This part closes the rod end of an oil cylinder that balances a robot arm, and joins its oil to two gas vessels, a gauge, a filling coupling and a burst disc, at up to 270 bar in service and 330 at the disc. From its rear face on the cylinder's axis, the barrel (75 mm outside, 72 mm spigot) enters 9 mm, four M12 tie rods pass on a 70 mm square, and a 35 mm rod runs through in a guide and seal pack of 45 mm diameter and 20 mm length. The vessels, 126 mm across with M18 × 1.5 necks, lie beside the barrel, one above and one below, inside a cover that leaves 168 mm from the axis and whose front plate hangs here too; the other fittings are M16 × 1.5, and 300 cylinders are made a year.

If one block is cylinder head and manifold at once, there are no pipes to leak. I flame-cut it from 50 mm S355 plate, 100 × 260 mm, then mill the bores and drill the oil ways in a jig.

The vessels go 102 mm above and below the axis. That leaves 1.5 mm to the barrel and 3 mm to the cover.

The seal pack enters from the oil side and rests against a 5 mm lip in front, so pressure holds it in. At 330 bar the ring between 45 and 35 mm pushes with 20.7 kN, and the lip's root sees 29 MPa of shear.

Two 11 mm ways run from the top and bottom ends into the bore, just behind the seal pack, and cross the vessels' ports. Filling coupling and burst disc close their mouths, and the gauge has its own way from the side. Every port has a 28 mm spot face to seal on. Four M6 threads take the cover's front plate.

The model, in OpenSCAD:

```openscad
// Gland block. The origin is the cylinder's pivot, on its axis and 362 mm behind the block's rear face; x points to the rod end and z up.

$fn = 96;
eps = 0.01;

// rotations that turn z to the named direction
TO_FRONT = [0, 90, 0];   // x
TO_REAR = [0, -90, 0];   // -x
TO_SIDE = [90, 0, 0];    // -y
TO_TOP = [0, 0, 0];      // z
TO_BOTTOM = [180, 0, 0]; // -z

PORT_PITCH = 1.5; // hydraulic ports ISO 9974
BARREL_X = 41;
BARREL_LENGTH = 330;
BARREL_SEAT = 9;
ROD_D = 35;
GLAND_THICK = 50;
TIE_SQUARE = 70;
TIE_CLEAR = 13.5; // M12
GLAND_HALF = 50;
GLAND_TOP = 130;
BARREL_SPIGOT = 72;
GLAND_X = BARREL_X + BARREL_LENGTH - BARREL_SEAT;
ACCUMULATOR_Z = 102;
OIL_WAY_X = GLAND_X + 19;
OIL_WAY_D = 11;
ROD_SEAL_D = 45;
GLAND_LIP_X = GLAND_X + GLAND_THICK - 5; // the oil presses the rod guide against this lip
SPOT_D = 28;
SPOT_DEPTH = 1.5;

// direction, centre of the spot face's floor, depth of the oil way
GLAND_PORTS = [
    [TO_SIDE, [OIL_WAY_X + 4, -GLAND_HALF + SPOT_DEPTH, ACCUMULATOR_Z - 32], GLAND_HALF + 8],
    [TO_TOP, [OIL_WAY_X, 0, GLAND_TOP - SPOT_DEPTH], GLAND_TOP - 21],
    [TO_BOTTOM, [OIL_WAY_X, 0, -GLAND_TOP + SPOT_DEPTH], GLAND_TOP - 21],
];

module place(at, up) {
    translate(at) rotate(up) children();
}

// A round seat that stands on its floor, with a lead-in chamfer at its mouth.
module seat(d, height, lead = 0) {
    cylinder(d = d, h = height + eps);
    if (lead > 0)
        rotate_extrude()
            polygon([
                [0, height - lead], [d / 2, height - lead], [d / 2 + lead, height],
                [d / 2 + lead, height + eps], [0, height + eps]
            ]);
}

module drill(d, depth) {
    translate([0, 0, -depth]) cylinder(d = d, h = depth + eps);
}

// A thread at its nominal diameter, with the core drilled two pitches deeper.
module tap(d, depth, pitch) {
    drill(d, depth);
    drill(d - pitch, depth + 2 * pitch);
}

module panel(width, height, radius) {
    offset(r = radius)
        square([width - 2 * radius, height - 2 * radius], center = true);
}

module gland_blank() {
    panel(2 * GLAND_HALF, 2 * GLAND_TOP, 30);
}

module gland_cuts() {
    place([GLAND_X + BARREL_SEAT, 0, 0], TO_REAR)
        seat(BARREL_SPIGOT, BARREL_SEAT, lead = 1);
    place([GLAND_LIP_X, 0, 0], TO_REAR)
        seat(ROD_SEAL_D, GLAND_LIP_X - GLAND_X - BARREL_SEAT, lead = 0.5);
    place([GLAND_LIP_X - 1, 0, 0], TO_FRONT)
        seat(ROD_D + 0.5, GLAND_X + GLAND_THICK - GLAND_LIP_X + 1);
}

module accumulator_ports() {
    for (s = [1, -1])
        place([GLAND_X + SPOT_DEPTH, 0, s * ACCUMULATOR_Z], TO_REAR) {
            seat(SPOT_D, SPOT_DEPTH);
            tap(18, 13, PORT_PITCH);
            drill(12, 23.5);
        }
}

module gland_ports() {
    for (port = GLAND_PORTS)
        place(port[1], port[0]) {
            seat(SPOT_D, SPOT_DEPTH);
            tap(16, 12, PORT_PITCH);
            drill(OIL_WAY_D, port[2]);
        }
}

module gland_ties() {
    for (y = [-1, 1], z = [-1, 1])
        place([GLAND_X + GLAND_THICK, y * TIE_SQUARE / 2, z * TIE_SQUARE / 2], TO_FRONT)
            drill(TIE_CLEAR, GLAND_THICK + eps);
}

module hood_front_screws() {
    for (y = [-1, 1], z = [-1, 1])
        place([GLAND_X, y * TIE_SQUARE / 2, z * ACCUMULATOR_Z], TO_REAR)
            tap(6, 12, 1);
}

module gland() {
    difference() {
        translate([GLAND_X, 0, 0])
            rotate([90, 0, 90])
                linear_extrude(GLAND_THICK) gland_blank();
        gland_cuts();
        accumulator_ports();
        gland_ports();
        gland_ties();
        hood_front_screws();
    }
}

gland();
```
